An over-centre lever locks each folding arm of a drone, and this pin is its pivot. It also has to adjust the lock's grip by 0.4 mm either way, from one end, with a screwdriver. Heights are from the hinge's middle on a right-hand arm; left-hand hinges are turned over. The arm's ear fills -29.8 to 29.8 and has a 9 mm bore; two M5 screws through its side, at 11 and -11, press on the pin to hold its setting. The lever's two arms lie outside the ear, from 30 to 38 on each side, bored 10 above and 8 below. The lock pulls with 8 kN. The pin must come out for service and survive fertiliser. 480 a year.

Adjustment comes from an eccentric: the middle, 8.96 mm in diameter, sits 0.4 mm off the axis of the two ends. Turning the pin in the ear carries the lever's pivot 0.4 mm either way.

The diameters step down so that it goes in from one end. The upper journal is 9.96, and the eccentric, reaching 4.88 from the journals' axis, passes the 10 mm bore. The lower end is 7.96 and passes the 9 mm bore even with the offset.

The pull divides between two lever arms. At the thin end, 4 kN over 50 mm² is 80 MPa in shear. Bending asks more: the 4 kN acts at the middle of the arm, 4.5 mm below the eccentric, and 18 N·m on a section modulus of 49.5 mm³ is about 360 MPa. Heat-treated 42CrMo4 of this size yields at about 900 MPa, so it holds 2.5 times over. The pin is turned from bar, with the journals cut in jaws bored off centre, then nickel plated.

A slot 2 wide and 1.5 deep in the top takes the screwdriver. A groove just below the lower arm takes a clip, so the pin can't slide out either way up.

CAD program (FreeCAD, mm):

```python
"""Lever pin."""

import FreeCAD as App
import Part
from FreeCAD import Vector

UP = Vector(0, 0, 1)
HEAD_H = 38
MILLED_PLAY = 0.2
LOCK_PIN_D = 8
FORK_Z = 30
THROW, ECCENTRIC_D, JOURNAL_D, PIN_PLAY = 0.4, 9, 10, 0.04  # the lever's pin is an eccentric: turned by its slot, it sets the lock's grip by 0.4 either way
PIN_SLOT = (2, 1.5)
LOCK_CLIP = (6, 12, 0.7)
CLIP_Z = -HEAD_H - 0.6
PIN_TIP = -42


def pin_profile(d, clip, top):
    """A pin from its tip, with the groove for its clip just under the hinge, to the corners at its top."""
    r, near = (d - PIN_PLAY) / 2, CLIP_Z
    far = near - clip[2] - 0.05
    return [(0, PIN_TIP), (d / 2 - 0.5, PIN_TIP), (r, PIN_TIP + 0.5), (r, far), (clip[0] / 2, far), (clip[0] / 2, near), (r, near), *top]


LEVER_PIN_PROFILE = pin_profile(LOCK_PIN_D, LOCK_CLIP, [((LOCK_PIN_D - PIN_PLAY) / 2, FORK_Z - MILLED_PLAY), ((JOURNAL_D - PIN_PLAY) / 2, FORK_Z - MILLED_PLAY), ((JOURNAL_D - PIN_PLAY) / 2, 39.5), (4.5, 40), (0, 40)])


def turn(profile):
    """Revolves corners (radius, height) about z."""
    points = [Vector(r, 0, z) for r, z in profile]
    face = Part.Face(Part.makePolygon(points + points[:1]))
    return face.revolve(Vector(0, 0, 0), UP, 360)


top = LEVER_PIN_PROFILE[-1][1]
pin = turn(LEVER_PIN_PROFILE)
eccentric = Part.makeCylinder((ECCENTRIC_D - PIN_PLAY) / 2, 2 * FORK_Z - 0.7, Vector(0, THROW, 0.5 - FORK_Z), UP)
pin = pin.fuse(eccentric).removeSplitter()
slot = Part.makeBox(2 * JOURNAL_D, PIN_SLOT[0], PIN_SLOT[1], Vector(-JOURNAL_D, -PIN_SLOT[0] / 2, top - PIN_SLOT[1]))
pin = pin.cut(slot)

result = pin
Part.show(result)
```
